- End wall of a carrier's frame; one piece for both ends. Millimetres, seen from outside: x from the middle, z from the ground.
- Stands on a floor plate, z 33. A deck beam on top, z 320, brings 3.3 kN, spread evenly; M10 at x ±200 and ±560, 32 outside the outer face.
- Side panels: inner faces x ±648.5; M5 at z 80 and 265, 21 behind the outer face.
- A drawer 362 wide, z 74 to 285, passes through; M6 at x ±200, z 100 and 275.
- Nose: 6 mm pins at x −332.5 and 367.5, z 270.
- Bumper guides: 22 mm spigots at x ±300, z 51, M5 17 either side; M12 sensors at z 88.
- Sensor shelf: M5, x ±125, z 43.
- 44 mm cable holes: x ±245, z 145; x −245, z 200.
- Key access to four M8 screws, 73.5 square about x −437, z 254, sliding 8 at 41.5°, falling rightward.
- 400 a year.

The wall carries the deck and locates almost everything at its end, so it is one laser-cut, folded sheet of 3 mm S235.

The top edge folds outward by 46 mm and makes the seat for the beam's M10 screws. The sides fold inward by 35 mm and take the panels. The top flange is shorter than the wall, and the side returns stop at z 305, so the bends don't meet in the corners.

The drawer needs a window 366 wide, from z 73 to 292. Above it stays a strip 28 mm high, which forms an angle with the flange. As a simple beam over the window it carries 2.54 N/mm x 366² / 8 = 42.5 N m, which is 67 MPa.

Three millimetres holds too few threads, so the holes for panels, shelf and drawer take clinch nuts and the M10 holes take weld nuts. The bumper guides' screws pass through plain holes to loose nuts. The 9 mm slots let a key follow the motor's screws. Both ends get all the holes, so there is only one piece to cut.

The part in build123d (millimetres):

```python
"""Bulkhead. As built, z = 0 is its foot on the floor plate, 33.04 above the ground; y = 0 is the outer face, and outside is -y."""

from itertools import pairwise
from math import cos, radians, sin
from build123d import *

PANEL_T = 1.52
FRAME_T = 3.04
PAD_T = 6.35
FRAME_R = 3.5
CLEARANCE = {3: 3.4, 4: 4.5, 5: 5.5, 6: 6.6, 8: 9, 10: 11, 12: 12.5, 16: 17, 22: 22.5}  # holes for screws and panel fittings
CLINCH_HOLE = {4: 5.4, 5: 6.4, 6: 8.7}
WELD_HOLE = {8: 10.5, 10: 12.5}
HALF_WIDTH, GROUND_GAP, FRAME_TOP = 650, 30, 320
BULKHEAD_Y = 730  # half the frame's length
PANEL_SCREW_Z = (80, 265)
NOSE_RIB_X = 350
NOSE_FLANGE = 32
NOSE_PIN = (6, 20)
NOSE_PIN_Z = 270
BUMPER_Z = 51
ROD_X = 300
FLAG_RISE = 37
BUSH_D = 22
BUSH_FLANGE_T = 6
BUSH_SCREW_R = 17
WALL_X = 593
BULKHEAD_FLANGE = 46
END_FLANGE = 35
RIB_Y = 480
RIB_Z = (40, 305)
GROMMET_D = 44
GROMMET_X = 245
GROMMET_Z = (145, 200)
BAY_W = 366
BAY_Z = (73, 292)
BAY_SCREW_X = 200
BAY_SCREW_Z = (100, 275)
FLOOR_TOP = GROUND_GAP + FRAME_T
SKIN_X = HALF_WIDTH - PANEL_T
INNER_Y = BULKHEAD_Y - FRAME_T
CHAIN_PITCH = 12.7
ROLLERS, ROLLER_PITCH, ROLLER_D, ROLLER_TOP = 8, 12.5 * CHAIN_PITCH, 50.8, 385
ROLLER_TEETH = 13
DECK_SCREW_X = (200, 560)
DECK_SCREW_Y = 762
GEARMOTOR_Y = 672
GEARMOTOR_HOLES = 73.5
TENSION = 8
ROLLER_Z = ROLLER_TOP - ROLLER_D / 2
ROLLER_X = [(k - (ROLLERS - 1) / 2) * ROLLER_PITCH for k in range(ROLLERS)]
CHAIN_ANGLE = 1.5 * 360 / ROLLER_TEETH  # rise of the motor's chain
GEARMOTOR_X, GEARMOTOR_Z = ROLLER_X[-1] - ROLLER_PITCH * cos(radians(CHAIN_ANGLE)), ROLLER_Z - ROLLER_PITCH * sin(radians(CHAIN_ANGLE))
CRANK_Y = 25 * CHAIN_PITCH
CRANK_Z = 240
SHELF_SCREW_AT = (125, 43)
SIDES = (-1, 1)
RIGHT = (1, 0, 0)
FRONT = (0, -1, 0)
BACK = (0, 1, 0)


def facing(at, way):
    """A place with its z axis along way; its x axis is the vehicle's x, or its y where way lies along x."""
    return Location(Plane(origin=at, z_dir=way, x_dir=(0, way[0], 0) if abs(way[0]) == 1 else RIGHT))


def grid(across, along):
    return [(a * across / 2, b * along / 2) for a in SIDES for b in SIDES]


HALVES = (Location(), Rot(0, 0, 180))
TURN_OVER = Rot(180, 0, 0)
BULKHEAD = Pos(0, -BULKHEAD_Y, FLOOR_TOP)
GEARMOTOR = facing((GEARMOTOR_X, GEARMOTOR_Y, GEARMOTOR_Z), BACK) * Rot(0, 0, 180)
NOSE_RIBS = [Pos(side * NOSE_RIB_X - FRAME_T / 2, -BULKHEAD_Y, 0) for side in SIDES]
NOSE_PINS = [place * facing((NOSE_FLANGE / 2 + FRAME_T, 0, NOSE_PIN_Z), FRONT) for place in NOSE_RIBS]
BAY = facing((0, -BULKHEAD_Y, 0), FRONT)
BUMPER_BUSHES = [facing((side * ROD_X, -BULKHEAD_Y, BUMPER_Z), FRONT) for side in SIDES]
STOP = facing((WALL_X, 0, CRANK_Z), RIGHT)
IDLER_BUSH = STOP * Pos(CRANK_Y, 0, -FRAME_T) * TURN_OVER
NOSE_GROMMETS = [BAY * Pos(side * GROMMET_X, z, -FRAME_T / 2) for side, z in ((-1, GROMMET_Z[0]), (1, GROMMET_Z[0]), (-1, GROMMET_Z[1]))]
BUMPER_SWITCHES = [facing((side * ROD_X, -INNER_Y, BUMPER_Z + FLAG_RISE), BACK) for side in SIDES]
DECK_SCREWS = [Pos(side * x, -DECK_SCREW_Y, FRAME_TOP + FRAME_T) for side in SIDES for x in DECK_SCREW_X]
BAY_SCREWS = [BAY * Pos(side * BAY_SCREW_X, z) for side in SIDES for z in BAY_SCREW_Z]
PANEL_SCREWS = [facing((HALF_WIDTH, side * y, z), RIGHT) for side in SIDES for y in (RIB_Y + END_FLANGE - 14, BULKHEAD_Y - END_FLANGE + 14) for z in PANEL_SCREW_Z]
BUSH_SCREWS = [place * Pos(side * BUSH_SCREW_R, 0, BUSH_FLANGE_T) for place in (*BUMPER_BUSHES, IDLER_BUSH) for side in SIDES]
GEARMOTOR_SCREWS = [GEARMOTOR * Pos(*at, PAD_T) for at in grid(GEARMOTOR_HOLES, GEARMOTOR_HOLES)]
SHELF_SCREWS = [BAY * Pos(side * SHELF_SCREW_AT[0], SHELF_SCREW_AT[1], FRAME_T) for side in SIDES]


def twice(places):
    return [half * place for half in HALVES for place in places]


BULKHEAD_PANEL_SCREWS = [place for place in twice(PANEL_SCREWS) if place.position.Y < END_FLANGE - BULKHEAD_Y]


def folded(line, t, radius, plane):
    """Section of a folded sheet that lies to the left of line; radius is the inside radius of all bends, or a list with one for each."""
    points = [Vector(p) for p in line]
    ways = [(b - a).normalized() for a, b in pairwise(points)]
    lefts = [Vector(-way.Y, way.X) for way in ways]
    shifts = [lefts[0], *((a + b) / (1 + a.dot(b)) for a, b in pairwise(lefts)), lefts[-1]]
    others = [p + shift * t for p, shift in zip(points, shifts)]
    radii = radius if isinstance(radius, list) else [radius] * len(line)
    with BuildSketch() as strip:
        Polygon(*points, *others[::-1], align=None)
        for k, r in zip(range(1, len(line) - 1), radii):
            inner, outer = (others[k], points[k]) if ways[k - 1].cross(ways[k]).Z > 0 else (points[k], others[k])
            fillet(strip.vertices().sort_by_distance(inner)[0], r)
            fillet(strip.vertices().sort_by_distance(outer)[0], r + t)
    return plane * strip.sketch


def holes(places, d, own=Location(), reach=14):
    """Through holes in line with places; own is where the piece lies among them."""
    with Locations(*[own.inverse() * place for place in places]):
        Hole(d / 2, reach)


def slots(places, d, travel, own, turn=0):
    """Through slots along the x axis of places, or turned from it."""
    with BuildSketch() as slot:
        SlotCenterToCenter(travel, d, rotation=turn)
    for place in places:
        extrude(own.inverse() * place * slot.sketch, 14, both=True, mode=Mode.SUBTRACT)


height, bend = FRAME_TOP - FLOOR_TOP, FRAME_T + FRAME_R + 2
with BuildPart() as bulkhead:
    extrude(folded([(FRAME_T, 0), (FRAME_T, height), (-BULKHEAD_FLANGE, height)], FRAME_T, FRAME_R, Plane.YZ), SKIN_X - bend, both=True)
    extrude(folded([(-SKIN_X, END_FLANGE), (-SKIN_X, 0), (SKIN_X, 0), (SKIN_X, END_FLANGE)], FRAME_T, FRAME_R, Plane.XY.offset(RIB_Z[0] - FLOOR_TOP)), RIB_Z[1] - RIB_Z[0])
    with BuildSketch(Plane.XZ):
        with Locations((0, sum(BAY_Z) / 2 - FLOOR_TOP)):
            RectangleRounded(BAY_W, BAY_Z[1] - BAY_Z[0], 5)
    extrude(amount=-FRAME_T, mode=Mode.SUBTRACT)
    holes(DECK_SCREWS, WELD_HOLE[10], BULKHEAD)
    holes(NOSE_PINS, NOSE_PIN[0], BULKHEAD)
    holes(BAY_SCREWS, CLINCH_HOLE[6], BULKHEAD)
    holes(BULKHEAD_PANEL_SCREWS + SHELF_SCREWS, CLINCH_HOLE[5], BULKHEAD)
    holes(BUMPER_BUSHES, BUSH_D + 0.3, BULKHEAD)
    holes(BUMPER_SWITCHES, CLEARANCE[12], BULKHEAD)
    holes(BUSH_SCREWS[:4], CLEARANCE[5], BULKHEAD)
    holes(NOSE_GROMMETS, GROMMET_D, BULKHEAD)
    slots([HALVES[1] * place * Pos(0, 0, INNER_Y - GEARMOTOR_Y - PAD_T) for place in GEARMOTOR_SCREWS], CLEARANCE[8], TENSION, BULKHEAD, -CHAIN_ANGLE)  # with the nose off, a key tightens the roller motor through these

result = bulkhead.part
```
